The suction fan of a robot vacuum blows filtered air into the housing through a short spout, and the jet is noisy. Something at the spout's end should soften the sound without choking the fan.

Measured from the middle of the spout's opening:
- The opening is 20 mm wide and 11.4 mm high.
- The spout's flat end face reaches 12 mm to each side, 7.3 mm down and 14.7 mm up.
- The next part, a small pump, stands 17.4 mm ahead of this face.
- The part must stay in place by itself, on the end face.
- Dry, warm air with fine dust; vibration from the fan.
- 200,000 a year.

Sound is absorbed where air can enter the material, so this is open-cell foam. It must line the jet, not stand in it: the hole is 20 × 12 mm, slightly larger in area than the spout's opening, so the fan loses no cross-section.

The block is 30 × 22 mm outside, which leaves 5 mm of foam on all four sides of the jet. It is 10 mm long, and 7.4 mm stay free before the pump. How much quieter that makes the fan is to be tested.

About 200 mm² of the block lie on the spout's end face. That is enough to glue on so light a piece; the rest overhangs at the sides and below. With straight walls and one thickness, it is cut from sheet on a steel-rule die. The 2 mm corners keep the foam from tearing there.

The part in FreeCAD (millimetres):

```python
"""Muffler."""

import FreeCAD as App
import Part
from FreeCAD import Vector


def box(wide, high, deep, r):
    """A centred block standing on z = 0, with its upright edges rounded."""
    solid = Part.makeBox(wide, high, deep, Vector(-wide / 2, -high / 2, 0))
    upright = [e for e in solid.Edges if e.BoundBox.ZLength > deep / 2]
    return solid.makeFillet(r, upright)


FOAM_CORNER = 2
MUFFLER, MUFFLER_HOLE = (30, 22, 10), (20, 12)  # a soft lining round the fan's outlet

block = box(*MUFFLER, r=FOAM_CORNER)
hole = box(*MUFFLER_HOLE, MUFFLER[2], r=FOAM_CORNER)

result = block.cut(hole)
Part.show(result)
```
